Background: the foot of a powered prosthesis swings on this shaft, which stays with the shank.

Distances are to each side of the middle:
- Shank: an aluminium fork with cheeks from 22.5 to 28 mm, bored 12 mm in line.
- Foot: two PTFE-lined bushes, bore 12 mm, from 10.4 to 22.4 mm. They swing at every step, by up to 25° each way.
- Within 7.9 mm of the middle, a guide and a ring magnet surround the shaft with a 12.5 mm bore. They must not be touched.
- Each end is held by an M5 screw that reaches in 8.8 mm through a ring on the cheek's outer face. Nothing may stand out beyond that face.

Load: 4.9 kN on each bush, in the same direction. The shaft must slide out sideways for service. Sweat and splashes. 150 a year.

Cheeks and bushes share one bore size, and the shaft must slide through them all, so it has one diameter, 11.97 mm, and 0.5 mm chamfers. Its 56 mm length ends flush with the fork.

Taking the forces at the middles of bush and cheek, 4,900 N x 8.9 mm / 168 mm³ gives about 260 MPa in bending. That calls for steel. The bushes also want a hard surface, while the tapped ends should stay tough. 16MnCr5 allows both: it is case-hardened only between the cheeks, then ground.

This steel rusts, so a thin layer of chromium covers it.

Each end has an M5 thread 10 mm deep, which leaves 1.2 mm beyond the screw. The shaft is turned and tapped from both ends before hardening.

The part in FreeCAD (millimetres):

```python
"""Ankle shaft."""

import FreeCAD as App
import Part
from FreeCAD import Vector

PITCH = {2: 0.4, 2.5: 0.45, 3: 0.5, 4: 0.7, 5: 0.8, 6: 1, 8: 1.25}
RUN_OUT = 3  # pitches drilled beyond a blind thread
RUNNING = 0.03
SHAFT_BORE, SHAFT_THREAD = 12, 10
SHAFT_D = SHAFT_BORE - RUNNING
FRAME_Y = 28


def blind_thread(d, depth):
    """A blind tapped hole down from z = 0: the thread, and the core hole beyond it."""
    core, end = round(d - PITCH[d], 2) / 2, depth + RUN_OUT * PITCH[d]
    thread = Part.makeCylinder(d / 2, depth, Vector(0, 0, -depth))
    return thread.fuse(Part.makeCylinder(core, end - depth, Vector(0, 0, -end)))


shaft = Part.makeCylinder(SHAFT_D / 2, 2 * FRAME_Y, Vector(0, 0, -FRAME_Y))
shaft = shaft.makeChamfer(0.5, [e for e in shaft.Edges if isinstance(e.Curve, Part.Circle)])

top = blind_thread(5, SHAFT_THREAD).translated(Vector(0, 0, FRAME_Y))
bottom = top.rotated(Vector(0, 0, 0), Vector(1, 0, 0), 180)

result = shaft.cut(top).cut(bottom).removeSplitter()
Part.show(result)
```
